- Carries the rear of a small two-wheeled toy on hard indoor floors.
- Datum: the middle of its steel pin, which lies level, 6 mm above the floor. The pin is 2 mm across and 12 mm long.
- The well round it is 6.4 mm wide, and reaches 6.6 mm ahead of and behind the pin.
- Load: about 0.5 N, a quarter of the toy's weight.
- It rolls at up to 0.29 m/s. The driving wheels are 82 mm ahead. When the toy spins on the spot the roller is dragged sideways at up to 1.25 m/s, and should resist as little as it can.
- It should pass over floor joints without catching.
- No grease; household dust.
- 100,000 a year.

Sideways drag matters more here than rolling. A swivelling castor would follow the spin, but it needs a second axis and more room than the well has. At 0.5 N, a plain roller that skids is enough if it is slippery.

Acetal slides well on hard floors and runs dry on the steel pin, so it needs no bush. The 12 mm diameter follows from the pin's height. The tread is crowned, 0.7 mm lower at its edges than in the middle, so it touches on a narrow band and its edges do not dig into a joint when dragged.

The hub is 6.0 mm long in the 6.4 mm well, which keeps the roller upright, and its 2.16 mm bore turns freely. Between hub and rim is a 1.4 mm web. That avoids a thick block of acetal, which would sink as it cools and leave the tread out of round. The mould parts on the crown, and each half forms one side.

The part in build123d (millimetres):

```python
"""Tail roller, drawn lying on its side: the pin runs along z, and its middle is the origin."""

from build123d import *

ROLLER_D = 12
ROLLER_W = 6
ROLLER_PIN = (2, 12)

r, half, hub = ROLLER_D / 2, ROLLER_W / 2, ROLLER_PIN[0] / 2 + 0.08
with BuildPart() as roller:
    with BuildSketch(Plane.XZ):
        with BuildLine():
            side = Polyline((r - 0.7, half - 0.3), (r - 1.7, half - 0.3), (r - 1.8, 0.7), (hub + 1.15, 0.7), (hub + 1.05, half), (hub + 0.2, half), (hub, half - 0.3), (hub, 0))
            mirror(side, Plane.XZ)
            ThreePointArc((r - 0.7, half - 0.3), (r, 0), (r - 0.7, 0.3 - half))
        make_face()
    revolve(axis=Axis.Z)

result = roller.part
```
